The control box of an overhead greenhouse robot needs its outer cover: roof and two long sides. Heights are from the box's underside, other positions from its middle; y runs along the box.

- Four inner corner posts have outer faces 106 mm to each side, at y ±115, with M4 threads at heights 18 and 94.
- The box hangs from four M5 posts on the roof, at 62 to each side and y ±55. Inside, two stiffening bars, 140 long across the box, lie under them, each with an M4 thread in its middle.
- All below the roof weighs up to 10 kg.
- An aerial socket needs a 6.5 mm hole in the left side, at y 141 and height 47.
- A cable grommet for a 25 mm hole sits in the roof, 38 to the right at y 90.
- Contents are 110 high and 300 long; both ends are closed by others.
- Drips, spray, nightly condensation. Five a year.

Water comes from above, so the roof should have no seam. One sheet of 304 stainless, 1.5 mm thick, is laser-cut with all its holes and folded down on both sides. It measures 215 mm across, 112 high and 300 long, and gives the posts the 212 mm between its walls. Stainless needs no paint that screws could chip.

The roof also carries the load. Between the end of a stiffening bar and the side wall, 36 mm of bare sheet must bend: 50 N a side gives 1,800 N mm. If only 120 mm of its length works, that is 40 MPa, well within 304.

Each side has four 4.5 mm holes for the posts' screws, so the load is shared by eight M4. When they are out, the end cover is off and the leads to roof and aerial are unplugged, the shell lifts off upward with the trolley, which bares the whole inside.

The model, in CadQuery:

```python
"""Shell."""

import cadquery as cq

SIDES = (-1, 1)
CLEAR = {2.5: 2.9, 3: 3.4, 4: 4.5, 5: 5.5, 6: 6.6, 8: 9}
GROMMET_HOLE = 25
BOX_W = 215
BOX_L = 300
BOX_H = 112
SKIN = 1.5
POST_Y = 115
SHELL_SCREW_Z = (18, 94)
ROOF_GROMMET = (38, 90)
ANTENNA_Y = 141
ANTENNA_Z = 47
COAX_HOLE = 6.5
SPACER_POSTS = (124, 110)


def bent_block(width, height, r):
    """A block as long as the box, standing on z = 0, with its two long top edges rounded."""
    return (
        cq.Workplane("XY")
        .box(width, BOX_L, height, centered=(True, True, False))
        .edges("|Y and >Z")
        .fillet(r)
    )


shell = bent_block(BOX_W, BOX_H, 2 * SKIN).cut(bent_block(BOX_W - 2 * SKIN, BOX_H - SKIN, SKIN))

side_screws = (
    cq.Workplane("YZ")
    .pushPoints([(side * POST_Y, z) for side in SIDES for z in SHELL_SCREW_Z])
    .circle(CLEAR[4] / 2)
    .extrude(BOX_W, both=True)
)
coax = (
    cq.Workplane("YZ", origin=(-BOX_W / 2, 0, 0))
    .pushPoints([(ANTENNA_Y, ANTENNA_Z)])
    .circle(COAX_HOLE / 2)
    .extrude(SKIN)
)
roof_holes = (
    cq.Workplane("XY")
    .rarray(*SPACER_POSTS, 2, 2)
    .circle(CLEAR[5] / 2)
    .pushPoints([(0, side * SPACER_POSTS[1] / 2) for side in SIDES])
    .circle(CLEAR[4] / 2)
    .pushPoints([ROOF_GROMMET])
    .circle(GROMMET_HOLE / 2)
    .extrude(BOX_H + SKIN)
)

result = shell.cut(side_screws).cut(coax).cut(roof_holes)
```
